Phase L2 runs down the middle plane of a busbar trunking section, pressed between two other film-wrapped bars, and carries 1250 A continuously and 42 kA for 1 s with a rise of at most 70 K in a 50 °C room. The joint at each end takes a blade 95 mm high and 4 to 6.5 thick on the same plane, with its tip 750 from mid-length and three lengthwise keyhole slots, 24 long and 12 wide with a 14 eye inward, 27 apart across the height and centred 28 from the tip. The bar is wrapped in thin film and clamped at about 0.65 MPa; 1,200 are made a year.

Both ends lie on the plane of the stack, so the bar is a straight 1500 mm length of strip, and punching the six slots is the only forming.

The joint's thickness range settles the metal. Copper 4.76 mm thick gives 452 mm² and 2.8 A/mm², and loses about 78 W per metre hot. Aluminium with the same loss would be 7.8 mm thick and wouldn't enter the joint. In a fault the copper sees 93 A/mm², which heats the hot bar by roughly 62 K in one second, the growth of its resistance included.

The long edges have a 0.5 mm radius, because a sharp corner under clamped film would cut it. The bar is tinned so that the blades keep a sound contact face.

CAD program (CadQuery, mm):

```python
"""Centre bar. L2, straight."""

from math import sqrt
import cadquery as cq

WIDTH = 132
LENGTH = 1270
END = LENGTH / 2
BAR_H = 95
BAR_T = 4.76  # half-hard stock strip, 3/16 inch
BAR_R = 0.5  # the strip's eased edges spare the film
BLADE_OUT = 115
BAR_END = END + BLADE_OUT
SLOT_L = 24  # the maker's own bar end: three keyhole slots for sleeved M8 bolts
SLOT_W = 12
SLOT_EYE = 14
SLOT_BLEND = 3
SLOT_PITCH = 27
SLOT_COUNT = 3
SLOT_Y = BAR_END - 28


def keyhole():
    """A slot about its middle; its narrow end points along +y, to the blade's tip."""
    eye_x, end_x = (SLOT_EYE - SLOT_L) / 2, (SLOT_L - SLOT_W) / 2
    eye_r, half_w = SLOT_EYE / 2, SLOT_W / 2
    # centre of the blend between the eye and the slot's straight side
    blend_y = half_w + SLOT_BLEND
    blend_x = eye_x + sqrt((eye_r + SLOT_BLEND) ** 2 - blend_y**2)
    # where the blend meets the eye
    ratio = eye_r / (eye_r + SLOT_BLEND)
    touch_x, touch_y = eye_x + ratio * (blend_x - eye_x), ratio * blend_y
    return (
        cq.Workplane("YZ")
        .moveTo(blend_x, -half_w)
        .lineTo(end_x, -half_w)
        .threePointArc((end_x + half_w, 0), (end_x, half_w))
        .lineTo(blend_x, half_w)
        .tangentArcPoint((touch_x, touch_y), relative=False)
        .threePointArc((eye_x - eye_r, 0), (touch_x, -touch_y))
        .tangentArcPoint((blend_x, -half_w), relative=False)
        .close()
        .extrude(WIDTH, both=True)
    )


slot = keyhole()
bar = cq.Workplane("XY").box(BAR_T, 2 * BAR_END, BAR_H).edges("|Y").fillet(BAR_R)
for i in range(SLOT_COUNT):
    z = (i - (SLOT_COUNT - 1) / 2) * SLOT_PITCH
    cutter = slot.translate((0, SLOT_Y, z))
    bar = bar.cut(cutter).cut(cutter.mirror("XZ"))

result = bar
```
